Users of a grinder stand square the disc by turning two M8 adjusting bolts. Each bolt's bare hexagon head lies partly sunk in the arm, where a spanner can't reach it well, so the head needs a cover that can be turned.

Requirements:
- Fits a standard M8 hexagon head: 13 mm across flats, 5.3 mm high, sometimes with raised marks on top.
- The head's underside lies 2.5 mm below the arm's face at the bolt's deepest setting. The round pocket there is 17.7 mm wide.
- Turns the bolt by fingers or spanner, with at least 4 mm standing out of the pocket.
- Goes on by a tap, without glue, and doesn't come off when the bolt is handled.
- Works in grit and damp.
- 40,000 a year, at very low cost.

A moulded PA6 cap does this in one piece: tough enough to snap on, and free of rust.

Outside it is a hexagon, 15.2 mm across flats. With its corners rounded to 1.5 mm it measures about 17.1 mm across them, so it turns inside the pocket. It rises 6.8 mm from the head's underside, which leaves 4.3 mm above the arm for a spanner.

The socket is 12.92 mm across flats, a light press on a 13 mm head. Heads vary, so the press alone can't be trusted. The cap therefore runs 1.2 mm past the head, and two barbs, 3 mm wide and 0.25 mm high, snap in under it. They are low enough to strip off the mould's core, so the tool needs no slides.

A 0.4 mm relief in the socket's roof clears the raised marks. The outside has 1 degree of draft.

The model, in FreeCAD:

```python
"""Stud cap. It is tapped onto an adjusting bolt's hexagon (ISO 4017 M8), and takes a spanner itself."""

import math

import FreeCAD as App
import Part
from FreeCAD import Vector

DRAFT = 1
FLATS, HEAD_H = {5: 8, 6: 10, 8: 13, 10: 16}, {5: 3.5, 6: 4, 8: 5.3, 10: 6.4}
STUD_CAP_FLATS = 15.2
STUD_CAP_H = 6.8
STUD_CAP_GRIP = 0.08
STUD_CAP_RELIEF = 0.4
STUD_CAP_LIP, BARB_H, BARB_W = 1.2, 0.25, 3  # two barbs in the cap's mouth snap under the bolt's head

O, X, Y, Z = Vector(0, 0, 0), Vector(1, 0, 0), Vector(0, 1, 0), Vector(0, 0, 1)


def hexagon(corners, z, height):
    """Hexagonal prism, with two of its corners on the x axis."""
    angles = [math.radians(60 * i) for i in range(6)]
    points = [Vector(corners / 2 * math.cos(a), corners / 2 * math.sin(a), z) for a in angles]
    return Part.Face(Part.makePolygon(points + points[:1])).extrude(Z * height)


def bar(profile, length):
    """Bar along x, centred on the YZ plane, from the (y, z) points of its profile."""
    points = [Vector(-length / 2, y, z) for y, z in profile]
    return Part.Face(Part.makePolygon(points + points[:1])).extrude(X * length)


socket = (FLATS[8] - STUD_CAP_GRIP) / 2
socket_corners = 2 * socket / math.cos(math.pi / 6)
corner = 1.5
flare = STUD_CAP_LIP * math.tan(math.radians(DRAFT))  # the flats have their nominal size at z = 0

# the drafted body: a hexagonal core, with a bar on each side and a sector of a cone at each corner
height = STUD_CAP_LIP + STUD_CAP_H
core = STUD_CAP_FLATS / 2 - corner
side = core / math.cos(math.pi / 6)
r_bottom = corner + flare
r_top = r_bottom - height * math.tan(math.radians(DRAFT))

flat = bar(
    [(core, -STUD_CAP_LIP), (core + r_bottom, -STUD_CAP_LIP), (core + r_top, STUD_CAP_H), (core, STUD_CAP_H)],
    side,
)
pivot = Vector(side / 2, core, -STUD_CAP_LIP)
sector = Part.makeCone(r_bottom, r_top, height, pivot, Z, 60).rotated(pivot, Z, 30)
rim = [shape.rotated(O, Z, 60 * i) for i in range(6) for shape in (flat, sector)]
cap = hexagon(2 * side, -STUD_CAP_LIP, height).multiFuse(rim).removeSplitter()
cap = cap.makeFillet(1, [e for e in cap.Edges if e.BoundBox.ZMin > STUD_CAP_H - 0.01])

cap = cap.cut(hexagon(socket_corners, -STUD_CAP_LIP, STUD_CAP_LIP + HEAD_H[8]))

# room for the head's raised marks
relief_top = socket - STUD_CAP_RELIEF * math.tan(math.radians(35))
z_top = HEAD_H[8] + STUD_CAP_RELIEF
wedge = bar(
    [(-socket, HEAD_H[8]), (socket, HEAD_H[8]), (relief_top, z_top), (-relief_top, z_top)],
    2 * socket_corners,
)
relief = wedge.common(wedge.rotated(O, Z, 60)).common(wedge.rotated(O, Z, 120))
cap = cap.cut(relief)

barb = bar(
    [(socket, 0), (socket - BARB_H, -BARB_H), (socket, -STUD_CAP_LIP), (socket + BARB_H, -BARB_H)],
    BARB_W,
)
cap = cap.fuse(barb).fuse(barb.mirror(O, Y)).removeSplitter()

result = cap
Part.show(result)
```
